- In a hollow lift column, this upright backs a thin inner sheet and gives the removable front cover's magnets something to hold.
- Heights from the underside of the column's foot plate: the steel foot ends at 12 mm, the steel cap starts at 1,627.
- Sheet: 1.5 mm thick, from the front cover back to 107 mm, where its edge is free. It is taped on.
- Magnets: three of 20 N at heights 150, 820 and 1,490. Each is 40 high and fills the first 15 mm behind the cover. They pull toward the sheet.
- Room: a screw head on the foot starts 12 mm from the sheet; within 15 mm of the sheet, belt parts start 57 mm behind the cover.
- Indoors, painted with the column. 120 a year.

Magnets need steel and the sheet needs a flat back, so a flat bar does both. I take S235, 8 x 30 mm, sawn to 1,615 mm to fit between foot and cap, and welded to both. It has no holes: tape and magnets need none.

The 8 mm thickness keeps it 4 mm off the screw head. The 30 mm width, set from 3.5 to 33.5 mm behind the cover, faces 11.5 of each magnet's 15 mm, and the bar's other side is the taping face. It ends 23 mm short of the belt parts.

Stiffness is the only check. The middle magnet pulls with 20 N on a bar fixed at both ends: 20 × 1,615³ / (192 × 210,000 × 1,280) = 1.6 mm. For a cover that is pulled off by hand, this is good enough.

The model, in CadQuery:

```python
"""Cover post. Backs the inner strip, and the column cover's magnets hold on to it."""

import cadquery as cq

DECK_Z, DECK_T = 200, 5
FRAME_TOP = DECK_Z - DECK_T
HEIGHT = 2000
HEAD_H = 165
FOOT_SHIM_T = 1
FOOT_Z = FRAME_TOP + FOOT_SHIM_T
HEAD_Z = HEIGHT - HEAD_H
COLUMN_H = HEAD_Z - FOOT_Z
END_T = 12
COVER_POST = (8, 30)

result = (
    cq.Workplane("XY")
    .workplane(offset=END_T)
    .rect(*COVER_POST)
    .extrude(COLUMN_H - 2 * END_T)
)
```
